The hub of a spraying drone has a hexagonal service opening in its top plate. This part closes it and carries two small electronic units. 300 a year.

Datum: the hub's centre, x to the right, y forward.
- Opening: 152 mm across flats, with flats facing 0, 60, 120 degrees and so on from +x.
- Six M3 nuts in the top plate, on a radius of 83 mm at the same angles.
- Receiver, 28 x 42 mm and 15 g, stuck on at x = -42. Pump regulator, 34 x 47 mm and 72 g, stuck on at x = +42. Both have sockets in their front and rear ends.
- Leads rise from the hub in front of both units and behind the regulator, and must pass with their plugs.
- A canopy above keeps off water. Loads are the units' weight and vibration.
- It comes off for service with a hex key.

Only 87 g rests on this part, so a flat sheet is enough: 1.5 mm 6061, laser-cut, deburred and anodised, with no bends and no tooling.

The outline follows the opening as a hexagon 178 mm across flats, which gives a 13 mm lap all round. The six 3.4 mm holes lie in that lap, 6 mm from the edge.

Leads come up in front and behind, so there are two slots, 100 x 16 mm, at y = ±50. They are long enough to serve both units and to let a plug through. The regulator ends at y = 23.5 and the slot begins at 42, which leaves 18.5 mm to bend a lead into its socket. About 12 mm of sheet remains between a slot and the nearest screw hole. The slots' corners have a 6 mm radius, so that leads do not lie in a sharp corner. That does nothing about the sheet's own edges: bare and laser-cut, they can chafe through a lead that shakes against them. So all edges are broken by 0.2 to 0.3 mm ahead of anodising, and plastic edging for 1.5 mm sheet, 85 mm long, is bonded onto each slot's straight side towards the units, where the leads bend over. That side is 88 mm long between the corners' radii. The edging may stand at most 2 mm into the slot, which leaves 14 mm of its width for the plugs.

The model, in FreeCAD:

```python
"""Hatch plate."""

import math

import FreeCAD as App
import Part
from FreeCAD import Vector

ARMS = 6
CLEAR = {3: 3.4, 4: 4.5, 6: 6.6}  # clearance holes
HATCH_T = 1.5
HATCH_R = 89
HATCH_SCREW_R = 83
HATCH_SLOT_Y = 50


def round_corners(solid, corner):
    upright = [e for e in solid.Edges if abs(e.tangentAt(e.FirstParameter).z) > 0.99]
    return solid.makeFillet(corner, upright)


def pad(xs, ys, zs, corner=0):
    """An upright pad or pocket between the given limits."""
    box = Part.makeBox(xs[1] - xs[0], ys[1] - ys[0], zs[1] - zs[0], Vector(xs[0], ys[0], zs[0]))
    return round_corners(box, corner) if corner else box


def about(width, middle=0):
    return middle - width / 2, middle + width / 2


def polar(r, angle):
    return r * math.cos(math.radians(angle)), r * math.sin(math.radians(angle))


def six_sides(apothem, height, corner=10):
    points = [Vector(*polar(apothem / math.cos(math.radians(30)), 30 + 60 * k), 0) for k in range(6)]
    face = Part.Face(Part.makePolygon(points + points[:1]))
    return round_corners(face.extrude(Vector(0, 0, height)), corner)


def drill(d, spots, zs):
    return [Part.makeCylinder(d / 2, zs[1] - zs[0], Vector(x, y, zs[0])) for x, y in spots]


HATCH_SCREWS = [polar(HATCH_SCREW_R, 60 * k) for k in range(ARMS)]

plate = six_sides(HATCH_R, HATCH_T)  # all edges are broken by 0.2 to 0.3 before anodising
plate = plate.cut(drill(CLEAR[3], HATCH_SCREWS, (0, HATCH_T)))
for y in about(2 * HATCH_SLOT_Y):
    plate = plate.cut(pad(about(100), about(16, y), (0, HATCH_T), 6))  # for the leads; plastic edging lines the side towards the units

result = plate
Part.show(result)
```
